- Grip and cushion under the flat metal sole of an exoskeleton foot, on smooth dry concrete.
- Two under each sole, 40 a year; one shape for both places.
- Datum: the ankle axis, y to the heel. Sole plate 120 mm wide, from y −182 to +100.
- Pad centres: y −94 and y +40, on the plate's middle line. The pads are glued to its underside.
- Flush screw heads in the plate must stay reachable. Their rows cover y −159 to −148, −62 to −51, −19 to −8, and 77 to 88.
- Worst load: 1,075 N on one pad, also on its front edge. Of this, 765 N come down the robot's leg, and 310 N down the own leg of a wearer of 700 N, whose shoe stands on the same sole. The ankle drive holds 96 N·m at most.

The ankle drive decides how far forward the foot may bear. At the robot leg's 765 N, 96 N·m is reached 125 mm ahead of the axis; the wearer's own ankle balances the other 310 N. A pad 60 mm long, centred at y −94, ends at −124 and asks 95 N·m.

The same length leaves every screw head open. The front pad's rear edge is at −64, 2 mm clear of the sensor's screws, and the rear pad ends at 70, 7 mm short of the heel's. So one size works in both places.

Across the foot it is 100 mm, which leaves 10 mm of plate on each side. Spread over the whole pad, 1,075 N is only 0.18 MPa. On the front edge, a strip 10 mm deep would bear 1.1 MPa. Plain rubber sheet has a tensile strength of 3 MPa or more, so it is strong enough. It is 8 mm thick, cut to shape, with 6 mm corners that are less likely to peel.

The part in build123d (millimetres):

```python
"""Tread. The origin is the middle of its floor face, not the ankle axis; x runs across the foot, y to the heel, z up to the sole plate."""

from build123d import *

TREAD_T = 8


def outline(corners):
    """A face through corners (x, y) or (x, y, radius)."""
    with BuildSketch(mode=Mode.PRIVATE) as sketch:
        area = sum(a[0] * b[1] - b[0] * a[1] for a, b in zip(corners, corners[1:] + corners[:1]))
        Polygon(*[c[:2] for c in (corners if area > 0 else corners[::-1])], align=None)
        for c in corners:
            if len(c) > 2 and c[2]:
                fillet(sketch.vertices().sort_by_distance((c[0], c[1], 0))[0], c[2])
    return sketch.sketch


def oblong(x0, y0, x1, y1, r=0):
    return outline([(x0, y0, r), (x1, y0, r), (x1, y1, r), (x0, y1, r)])


def slab(sketch, a, b, plane=Plane.XY, mode=Mode.ADD):
    """Extrudes a sketch from a to b along the plane's normal."""
    extrude([f.moved(plane.offset(a).location) for f in sketch.faces()], amount=b - a, dir=plane.z_dir, mode=mode)


with BuildPart() as part:
    slab(oblong(-50, -30, 50, 30, 6), 0, TREAD_T)

result = part.part
```
